A buoyancy pump pushes sea water out with a piston. The ram links the piston to the ball nut that drives it. Datum: the front face of the nut's flange, on the screw's axis.

- Nut: body 40 mm across, reaching 41 mm forward; flange 62 mm across, with four M6 screws on a 51 mm circle that reach 10.5 mm past the datum.
- Piston: its crown's rear face lies 127 mm forward. It has an 18 mm centring hole, 4.5 mm deep, through which an M12 × 1 stud comes; the stud ends 5 mm behind that face.
- Piston skirt: 79 mm bore over the front 54 mm.
- Screw: 25 mm across. Its tip is 82 mm forward at mid-stroke, and the stroke is ±39 mm. The ram must stop on this tip at the rear end.
- Load: 13.5 kN compression, 17.5 kN peak; up to 17.5 kN tension if the drive runs on against the rear stop.
- Dry, inside a sealed hull.
- 40 a year.

The working load is pure compression along one axis, and the screw must run inside. A turned tube in 6061-T6 does both.

The bore is 40.1 mm to take the nut's body. With 48 mm outside, the wall has 547 mm², so 17.5 kN gives 32 MPa. The bore ends 121 mm from the nut's flange, which is the screw tip's 82 mm plus 39 mm of travel. The floor is therefore the rear stop, and no bearing takes that blow. A drive that runs on against it pulls on the tube and the four M6 screws instead. At 17.5 kN that is again 32 MPa in the wall, and 4.4 kN a screw, or 218 MPa on 20.1 mm²; class 70 stainless yields at 450 MPa.

Six millimetres of floor remain up to the piston's seat. A 17.95 mm spigot, 4 mm long, centres the piston. The M12 × 1 thread runs through spigot and floor, 10 mm in all, and the stud ends 1 mm short of the inner face, clear of the screw.

At the nut the tube grows to a 62 mm flange, 18 mm long, because the 48 mm wall has no room for M6 threads. These are 12.5 mm deep.

CAD program (build123d, mm):

```python
"""Ram. Its spigot centres the piston, and takes the M12 x 1 stud that holds it.

Z runs aft from the spigot's tip; the brief's datum, where the nut's flange seats, is at z = 131.
"""

import math
from build123d import *

PITCH = {3: 0.5, 4: 0.7, 5: 0.8, 6: 1, 8: 1.25, 10: 1.5, 12: 1.75}
EDGE = 0.5                                  # lead-in on turned edges
DOME_L = 80
STROKE = 38
PISTON_STOP = STROKE + 1                            # the working stroke ends short of the metal stops
CYLINDER_FLANGE = 6
CYLINDER_X = DOME_L - CYLINDER_FLANGE
RUBBER = 1
BONNET_DEPTH = 12
RETAINER_T = 3
RETAINER_THREAD = 12
RETAINER_X = CYLINDER_X - BONNET_DEPTH + PISTON_STOP
PISTON_X = RETAINER_X + RETAINER_T + RUBBER
CROWN = 6
RAM_X, RAM_D, RAM_WALL, RAM_SPIGOT_D, RAM_SPIGOT = PISTON_X + CROWN, 48, 6, 18, 4
NUT_D, NUT_FLANGE_D, NUT_L, NUT_FLANGE, NUT_CIRCLE = 40, 62, 51, 10, 25.5      # SFU2505 ball nut with four circuits: 17 kN dynamic, 48 kN static
SPARE_THREAD = 2
SCREW_X = RAM_X + RAM_WALL + PISTON_STOP            # its tip is the ram's aft stop, so that no bearing takes the stop's force
NUT_X = SCREW_X + SPARE_THREAD + PISTON_STOP        # at the forward stop the whole nut is still on the screw
RAM_L = NUT_X + NUT_L - NUT_FLANGE - RAM_X


def ring_of(radius, count, start):
    """Places on a full circle; start counts in degrees from +X toward +Y."""
    return [(radius * math.cos(a), radius * math.sin(a)) for a in (math.radians(start + 360 * k / count) for k in range(count))]


NUT_SCREWS = ring_of(NUT_CIRCLE, 4, 45)
UNDER = (Align.CENTER, Align.CENTER, Align.MAX)


def outline(points, plane=Plane.XY):
    return plane * Face(Wire.make_polygon([Vector(*p) for p in points]))


def stepped(outside, inside=(), edge=EDGE, sunk=0, radii=()):
    """Half section of a turned piece about Z, from rows (diameter, z at its end).

    Every outer corner gets a lead-in, but for those of holes up to the diameter sunk that open in the floor of a bore.
    The corners in radii, as (diameter, z, radius), are rounded instead.
    """
    def corners(rows):
        starts = [0] + [end for _, end in rows]
        return [Vector(d / 2, z) for (d, end), start in zip(rows, starts) for z in (start, end)]

    points = corners(outside) + corners(inside or [(0, outside[-1][1])])[::-1]
    broken, round_ones = [], [Vector(d / 2, z) for d, z, _ in radii]
    for before, at, after in zip(points[-1:] + points, points, points[1:] + points[:1]):
        come, go = at - before, after - at
        size = min(edge, 0.4 * come.length, 0.4 * go.length)
        convex = at.X > (sunk / 2 if 0 < at.Y < outside[-1][1] else 0) and come.cross(go).Z > 0 and size >= 0.3 and at not in round_ones
        broken += [at - come.normalized() * size, at + go.normalized() * size] if convex else [at]
    return rounded(outline([tuple(p) for p in broken], Plane.XZ), radii)


def rounded(section, radii):
    """A half section with a radius at each of its corners (diameter, z, radius)."""
    for d, z, radius in radii:
        section = section.fillet_2d(radius, [section.vertices().sort_by_distance((d / 2, 0, z))[0]])
    return section


def drilled(d, depth):
    """A hole down from the places in force."""
    Cylinder(d / 2, depth, align=UNDER, mode=Mode.SUBTRACT)


def tapped(d, depth, pitch=None):
    """A blind thread, with two pitches of core hole beneath it."""
    pitch = pitch or PITCH[d]
    drilled(d, depth)
    drilled(round(d - pitch + 0.01, 1), depth + 2 * pitch)


def top(z, points=((0, 0),)):
    """Places on a face that looks toward +Z."""
    return Locations(*[Pos(x, y, z) for x, y in points])


length = RAM_SPIGOT + RAM_L
with BuildPart() as ram:
    revolve(stepped([(RAM_SPIGOT_D - 0.05, RAM_SPIGOT), (RAM_D, length - 18), (NUT_FLANGE_D, length)],
                    [(RETAINER_THREAD, RAM_SPIGOT + RAM_WALL), (NUT_D + 0.1, length)], sunk=RETAINER_THREAD), Axis.Z)
    with top(length, NUT_SCREWS):
        tapped(6, 12.5)

result = ram.part
```
